Two cables, 8 and 9 mm thick, enter the aluminium elbow housing of a robot arm through a rubber grommet. Your part keeps that grommet in place and tight.

Take the centre of the cable hole as datum. The hole is 26 mm across in a 5 mm wall. The grommet has a flange 30 mm across and 2 mm thick, which lies in a recess 31 mm across and 1.6 mm deep. Inside the flange its body, 27.4 mm across when free, fills the hole and stands 2 mm above the flat. The flat round it reaches 20 mm from the datum to every side, and may be tapped.

The cables leave at a slant of 45 degrees and are clipped down just beyond, where their undersides run 4.5 mm above the flat. They move a little whenever the arm works, and must not chafe. Dust and spatter reach this place. 300 pieces a year.

The grommet's flange stands 0.4 mm out of its recess, so a flat plate drawn down on the housing squeezes it by just that much, however hard the screws are turned. The plate's 26 mm hole matches the one in the wall and leaves a 2 mm ring of steel over the flange. The grommet's body fills this hole too, up to the plate's outer face, so there is rubber between the cables and the steel.

It is a 36 mm square with 3 mm corners, within the 40 mm flat, cut by laser from 2 mm DC01. The screws stand at (±13, ±13), where a square has metal to spare outside a round hole.

The cables run only 4.5 − 2 = 2.5 mm above the plate. An M3 cap head, 3 mm high, would touch them. I therefore use countersunk M3 screws, whose heads lie flush. Their cones are 1.65 mm deep and just fit the sheet. They are drilled in a jig after cutting. Tumbling takes the sharp edges off before powder coating.

The part in FreeCAD (millimetres):

```python
"""Entry plate."""

import FreeCAD as App
import Part
from FreeCAD import Vector

CLEARANCE = {3: 3.4, 4: 4.5, 5: 5.5, 6: 6.6, 8: 9, 10: 11}
SUNK_HEAD = 2.24  # head of ISO 10642 in diameters


def grid(xs, ys):
    return [(x, y) for x in xs for y in ys]


def sunk_hole(x, y, z, d, depth):
    """A countersunk clearance hole for an ISO 10642 screw, down from z."""
    r, head = CLEARANCE[d] / 2, round(SUNK_HEAD * d, 1) / 2
    sink = head - r
    hole = Part.makeCylinder(r, depth, Vector(x, y, z - depth))
    return hole.fuse(Part.makeCone(r, head, sink, Vector(x, y, z - sink)))


ENTRY_PLATE, ENTRY_HOLE, ENTRY_T = 34, 26, 2
ENTRY_SCREWS = grid((-13, 13), (-13, 13))

half = ENTRY_PLATE / 2 + 1

plate = Part.makeBox(2 * half, 2 * half, ENTRY_T, Vector(-half, -half, 0))
plate = plate.makeFillet(3, [e for e in plate.Edges if e.BoundBox.ZLength > ENTRY_T / 2])

holes = [sunk_hole(x, y, ENTRY_T, 3, ENTRY_T) for x, y in ENTRY_SCREWS]
holes.append(Part.makeCylinder(ENTRY_HOLE / 2, ENTRY_T))

result = plate.cut(holes).removeSplitter()
Part.show(result)
```
